- Guides a 1.6 mm steel wire along the back of a finger in a powered glove. The wire is pushed and pulled, and blocks stand in a row along it.
- Datum: the upper face of the glove's stretch cloth. The wire's axis is 5.6 mm above it.
- The cloth's crest is 9.4 mm wide. Neighbouring blocks stand as close as 6.5 mm, centre to centre.
- The cloth must stretch as the finger bends, so a block may hold no more than 3 mm of its length.
- The pushed wire lifts a block with up to 15 N.
- Indoor use, against clothing and skin.
- 780 a year.

The block has to hold the cloth firmly while gripping very little of its length. I make it 5.5 mm long but bond it only by a land 2.5 mm long and 8 mm wide under its middle. The ends stand 0.4 mm clear, so the cloth stretches under them. The 15 N lift on 20 mm² is 0.75 MPa in the glue.

The foot is 8 mm wide and keeps the block from tipping sideways. Above it the section narrows to a waist and widens again to a 6 mm head. The wire hole is 2.2 mm, which leaves 1.9 mm of wall on each side, and both mouths are chamfered by 0.4 mm so the wire threads easily from block to block. The head's top corners are rounded by 2 mm, since they meet sleeves and fingers.

It is filament printed in PLA, standing on one end. The relieved sole then needs no support, and the lifting force runs along the layers instead of peeling them apart.

CAD program (CadQuery, mm):

```python
"""Block."""

import cadquery as cq

LEAD_IN = 0.4
WIRE_HOLE = 2.2
BLOCK_LAND = 2.5
RELIEF = 0.4
WIRE_HEIGHT = 5.6
BLOCK_L = 5.5
BLOCK_W = 8
BLOCK_H = 8.5
BLOCK_FOOT = 1.4
BLOCK_WAIST = 4.2
BLOCK_HEAD = 6


def bore(body, start, axis, d, length, lead_in=0):
    """A hole from start along axis, with a chamfered mouth."""
    start, axis = cq.Vector(start), cq.Vector(axis)
    body = body.cut(cq.Solid.makeCylinder(d / 2, length, start, axis))
    if lead_in:
        body = body.cut(cq.Solid.makeCone(d / 2 + lead_in, d / 2, lead_in, start, axis))
    return body


half = [(BLOCK_W / 2, 0), (BLOCK_W / 2, BLOCK_FOOT), (BLOCK_WAIST / 2, BLOCK_FOOT + 1.9), (BLOCK_HEAD / 2, WIRE_HEIGHT - 0.6), (BLOCK_HEAD / 2, BLOCK_H)]
block = (
    cq.Workplane("YZ")
    .polyline(half + [(-y, z) for y, z in reversed(half)])
    .close()
    .extrude(BLOCK_L / 2, both=True)
    .edges("|X and >Z")
    .fillet(2)
    .edges("|X")
    .filter(lambda e: BLOCK_FOOT + 1 < e.Center().z < WIRE_HEIGHT)
    .fillet(1.5)
)

relief = (
    cq.Workplane("XZ")
    .polyline([(BLOCK_LAND / 2, 0), (BLOCK_L / 2, 0), (BLOCK_L / 2, RELIEF), (BLOCK_LAND / 2 + RELIEF, RELIEF)])
    .close()
    .extrude(BLOCK_W / 2, both=True)
)
block = block.cut(relief).cut(relief.mirror("YZ"))

for end in (-1, 1):
    block = bore(block, (end * BLOCK_L / 2, 0, WIRE_HEIGHT), (-end, 0, 0), WIRE_HOLE, BLOCK_L / 2, LEAD_IN)

result = block
```
